Design the upper half of a clamp that holds the end of a bent leaf spring at the top of a wearable arm support.

- Datum: the middle of the clamp, on the leaf's upper face. The leaf runs lengthwise.
- The block under the leaf is 52 mm long and 50 mm wide.
- Four M4 countersunk screws, 12 mm long, stand 15 mm to each side and 6 mm to each end of the datum. The leaf is 2 mm thick.
- A second leaf lies on the first. Its tongue, 12 mm wide and 2 mm thick, enters 12 mm from the clamp's lower edge. It must slide by 1.3 mm, and lifts with about 115 N.
- A strap button takes an M3 thread at the datum.
- Load: about 25 N m of bending and up to 21 N m of twist from the leaf.
- Low mass matters, as it is worn.
- 800 a year, outdoors.

The cap presses one leaf hard and leaves the other free to slide, in as little metal as possible. It covers the block, 50 x 52 mm, and is 4 mm thick. The screw heads sink flush, and a 1 mm chamfer runs round the top.

The tongue gets a blind slot in the underside, 12.6 mm wide and 2.2 mm deep. It runs 15.5 mm in from the edge, which leaves 3.5 mm beyond the tongue for a movement of 1.3 mm. The roof over it is only 1.8 mm, and the twisted leaf pries at the screws, so I choose 7075-T6. Anodising gives the tongue a surface to slide on.

There is a slot at each end, so the cap fits either way round. Four pockets, 14 x 11 mm and 2.8 mm deep, lighten the corners from below, away from the screws. The M3 thread goes through the middle, between the slots.

It is milled in two set-ups, one for each face.

The model, in OpenSCAD:

```openscad
// Tip cap.

$fn = 96;

CLEAR = 4.5;  // M4
SINK = 9;  // for ISO 10642 heads
BLOCK_W = 50;
HELPER_T = 2;
HELPER_TONGUE = [12, 12];  // the tongue's length in the cap and its width
HELPER_SLIDE = 3.5;  // its room to slide
CAP_T = 4;
CAP_EDGE = 1;
CAP_POCKET = 2.8;
TIP_L = 52;
TIP_R = 2;
TIP_SCREWS = [for (x = [-15, 15], y = [-6, 6]) [x, y]];
END_PLAY = 0.2;
eps = 0.01;

module span(x0, x1, width, radius) {
    translate([x0 + radius, -width / 2 + radius])
        offset(r = radius)
            square([x1 - x0 - 2 * radius, width - 2 * radius]);
}

module tip_cap_outline(inset = 0) {
    span(-BLOCK_W / 2 + inset, BLOCK_W / 2 - inset, TIP_L - 2 * inset, TIP_R - inset);
}

module tip_cap_body() {
    hull() {
        linear_extrude(CAP_T - CAP_EDGE) tip_cap_outline();
        linear_extrude(CAP_T) tip_cap_outline(CAP_EDGE);
    }
}

// for lightness
module tip_cap_pockets() {
    for (side = [-1, 1], end = [-1, 1])
        translate([side * 15, end * 18.5]) span(-7, 7, 11, 4.2);
}

// x = 0 is the cap's edge
module helper_slot(slide) {
    span(-HELPER_TONGUE[0] - slide, 8, HELPER_TONGUE[1] + 0.6, 3.2);
}

// at both edges, so that the cap fits either way round
module tip_helper_slots() {
    for (angle = [-90, 90])
        rotate(angle) translate([TIP_L / 2, 0]) helper_slot(HELPER_SLIDE);
}

// a 90 degree countersink, open at the cap's top
module screw_hole() {
    translate([0, 0, -eps]) cylinder(d = CLEAR, h = CAP_T + 2 * eps);
    translate([0, 0, CAP_T - (SINK - CLEAR) / 2])
        cylinder(r1 = CLEAR / 2, r2 = SINK / 2 + eps, h = (SINK - CLEAR) / 2 + eps);
}

// z = 0 bears on the leaf, and the helper's greased tongue slides in a blind slot
difference() {
    tip_cap_body();
    translate([0, 0, -eps])
        linear_extrude(HELPER_T + END_PLAY + eps) tip_helper_slots();
    for (p = TIP_SCREWS)
        translate(p) screw_hole();
    translate([0, 0, -eps])
        linear_extrude(CAP_POCKET + eps) tip_cap_pockets();
    translate([0, 0, -eps])
        cylinder(d = 3, h = CAP_T + 2 * eps);
}
```
